- Sets a lift-out cup rack in place on a drip pan, and sets the pan itself on the deck below. 180 a year.
- Datum: the pan's underside, z up.
- Pan floor: PVC, 2 mm thick, with an 8.2 mm hole. The joint must be watertight and stay so when the pan is lifted.
- Deck under the pan: 6 mm plate with a 14.4 mm hole on the same axis.
- Rack plate on the pan floor: 4 mm thick, with an 8.4 mm hole, countersunk at 90° to 10.4 mm on its underside. Another plate of the rack lies over the pin, its underside at z 21.
- The rack is put down by hand, up to 3 mm off, without looking.
- Sideways pushes by hand only; the pan floor carries the weight. Water, buffer and daily wiping.

One small turned part does both jobs. A 14 mm head, 5 mm high, sits below the pan and drops into the deck's 14.4 mm hole, where it ends 1 mm short of the deck's underside. Its upper face gives a broad ring for cement all round the hole.

PVC bar is the choice because it bonds to the PVC pan with solvent cement, which also seals.

Above the head an 8 mm shank rises 6 mm, through the pan's 2 mm and the rack's 4 mm, and leaves the rack 0.2 mm of play all round. From there a cone narrows to 2.5 mm over 7 mm. With a tip that small, the hole's 10.4 mm countersink still catches it 3.9 mm off centre, where 3 mm is asked, and slides home. The tip ends at z 13, 8 mm below the upper plate.

The model, in build123d:

```python
"""Rack pin. z = 0 is the pan's underside, to which its head is cemented all round; the head sets the pan in the base plate."""

from build123d import *

UP = (Align.CENTER, Align.CENTER, Align.MIN)
DOWN = (Align.CENTER, Align.CENTER, Align.MAX)
PAN_T = 2
RACK_FLOOR_T = 4
RACK_PIN_D = 8
RACK_PIN_HEAD = (14, 5)
RACK_PIN_CONE = (2.5, 7)

shank = PAN_T + RACK_FLOOR_T
with BuildPart() as pin:
    Cylinder(RACK_PIN_HEAD[0] / 2, RACK_PIN_HEAD[1], align=DOWN)
    Cylinder(RACK_PIN_D / 2, shank, align=UP)
    with Locations((0, 0, shank)):
        Cone(RACK_PIN_D / 2, RACK_PIN_CONE[0] / 2, RACK_PIN_CONE[1], align=UP)

result = pin.part
```
